The tail of a small steering actuator needs an anchor on a boat's printed deck, 5 a year, in the open and wet at times. From the point on the deck under the tail's pivot, with x pointing away from the actuator, the tail eye lies at a height of 8.5 mm; it is 4 mm thick and 8 mm across, with a hole for an upright 3 mm steel pin, and the actuator's housing begins at x -6. The actuator pushes and pulls along x with up to 30 N and swings slightly about the pin. The deck has bosses for two 2.9 mm tapping screws at x 6.5, y ±8.5, and wires pass beyond x 13.

A fork holds the eye from above and below, so the pin is loaded on both sides and the actuator can still swing. Its gap is 4.4 mm, 0.2 mm clear on each face, and 5.5 mm deep behind the pin, so the 4 mm radius of the eye turns freely. The cheeks end at x -4.5, 1.5 mm before the housing.

A push of 30 N at 8.5 mm height tips the bed over its rear edge at x 10.5, 4 mm behind the screws: 255 / 4 = 64 N, or 32 N a screw. The foot, 25 mm wide and 2.5 mm thick, spreads that to both sides of the fork.

The back is one flat face, so the PLA print stands on it with the fork upward and needs no support in the gap. The pin's hole is reamed to 2.98 mm through both cheeks at once, and grips the pin without a clip.

CAD program (CadQuery, mm):

```python
"""Actuator bed. The fork that holds the actuator's tail; its origin lies on the deck, under the pin."""

import cadquery as cq

M3_CLEAR = 3.4
DOWEL_TIGHT = 2.98
PUSH_FIT = 0.2
HULL_TOP = 87
DECK_T = 2.5
DECK_TOP = HULL_TOP + DECK_T
LEVER_W = 9
LEVER_TOP = 103
ACT_Z = 98
ACT_EYE_T = 4
FORK_GAP, FORK_END, FORK_DEEP = ACT_EYE_T + 2 * PUSH_FIT, 4.5, 5.5
BED_L, BED_T, BED_SCREW_X, BED_SCREW_PITCH = 10.5, 2.5, 6.5, 17  # from the tail eye

high, eye_z = LEVER_TOP - DECK_TOP, ACT_Z - DECK_TOP

fork = (
    cq.Workplane("XY")
    .box(FORK_END + BED_L, LEVER_W, high, centered=(False, True, False))
    .translate((-FORK_END, 0, 0))
    .edges("|Z")
    .edges("<X")
    .chamfer(2)
)
flange = (
    cq.Workplane("XY")
    .center(BED_SCREW_X, 0)
    .rect(2 * (BED_L - BED_SCREW_X), BED_SCREW_PITCH + 8)
    .extrude(BED_T)
)
slot = (
    cq.Workplane("XY")
    .box(FORK_END + FORK_DEEP, LEVER_W, FORK_GAP, centered=(False, True, True))
    .translate((-FORK_END, 0, eye_z))
)
pin = cq.Workplane("XY").circle(DOWEL_TIGHT / 2).extrude(high)
screws = (
    cq.Workplane("XY")
    .pushPoints([(BED_SCREW_X, BED_SCREW_PITCH / 2), (BED_SCREW_X, -BED_SCREW_PITCH / 2)])
    .circle(M3_CLEAR / 2)
    .extrude(BED_T)
)

result = fork.union(flange).cut(slot).cut(pin).cut(screws)
```
